Please design the rotor shaft of a small brushless servo motor. Positions are along the axis from the mounting flange; positive is toward the rear.

- −13 to −4 mm: clamp hub of the gearbox's sun, bore 8 mm, open for the shaft to −16.5 mm
- 2 to 9 mm: bearing 608, bore 8 mm
- 15 to 35 mm: magnet ring, bore 10 mm, bonded
- 43 to 48 mm: bearing 688, bore 8 mm, inner ring 10.6 mm across
- 54 to 62.5 mm: brake hub; 64.5 to 69 mm: encoder hub. Both have 6 mm bores with a flat 2.5 mm from the centre, and are bonded.

The clamp hub and the front bearing go on from the front, the rest from the rear. Peak torque is 0.85 N m at the gearbox; the brake holds 0.5 N m. Speed: 3,100 rpm. Thirty a year.

Everything must slide on from its own end, so the diameters fall away from one collar. The collar is 12 mm across, from 9 to 15 mm. It stops the front bearing on one side and the magnet ring on the other.

Behind it the shaft is 9.96 mm, which leaves 0.02 mm all round for the bond. That diameter runs on to 43 mm, where its end, bevelled to 9.36 mm, is the rear bearing's shoulder and lies within the 10.6 mm inner ring. Then come 8 mm for the bearing and 6 mm for brake and encoder. A flat 0.5 mm deep clocks both hubs.

Torque is no problem for C45 steel. The 8 mm end sees 16 × 850 / (π × 8³) = 8.5 MPa. The 6 mm end, taken as 5.5 mm because of the flat, sees about 15 MPa from the brake. The shaft is 85 mm long, turned at both ends in a collet, and the flat is milled.

The part in FreeCAD (millimetres):

```python
"""Motor shaft."""

import FreeCAD as App
import Part
from FreeCAD import Vector

STATOR_Z = 15
FRONT_BEARING_Z, REAR_BEARING_Z, SHAFT_FLAT = 2, 43, 0.5
BRAKE_Z = 52
BRAKE_L = 12
ENCODER_L = 5
LEAD_IN = 0.5


def half_section(points):
    wire = Part.makePolygon([Vector(x, 0, z) for x, z in points + points[:1]])
    return Part.Face(wire)


def block(x, y, z):
    return Part.makeBox(x[1] - x[0], y[1] - y[0], z[1] - z[0], Vector(x[0], y[0], z[0]))


SHAFT_END, SHAFT_TOP = -16, BRAKE_Z + BRAKE_L + ENCODER_L
FRONT_SEAT = (22, 7)
MOTOR_SHAFT = [(0, SHAFT_END), (4 - LEAD_IN, SHAFT_END), (4, SHAFT_END + LEAD_IN), (4, FRONT_BEARING_Z + FRONT_SEAT[1]), (6, FRONT_BEARING_Z + FRONT_SEAT[1]), (6, STATOR_Z), (4.98, STATOR_Z), (4.98, REAR_BEARING_Z - 0.3), (4.68, REAR_BEARING_Z),
               (4, REAR_BEARING_Z), (4, BRAKE_Z - 3), (3, BRAKE_Z - 2), (3, SHAFT_TOP - LEAD_IN), (3 - LEAD_IN, SHAFT_TOP), (0, SHAFT_TOP)]
FLAT_X, FLAT_START = 3 - SHAFT_FLAT, BRAKE_Z - 1

shaft = half_section(MOTOR_SHAFT).revolve(Vector(0, 0, 0), Vector(0, 0, 1), 360)
shaft = shaft.cut(block((FLAT_X, 6), (-4, 4), (FLAT_START, SHAFT_TOP)))

result = shaft
Part.show(result)
```
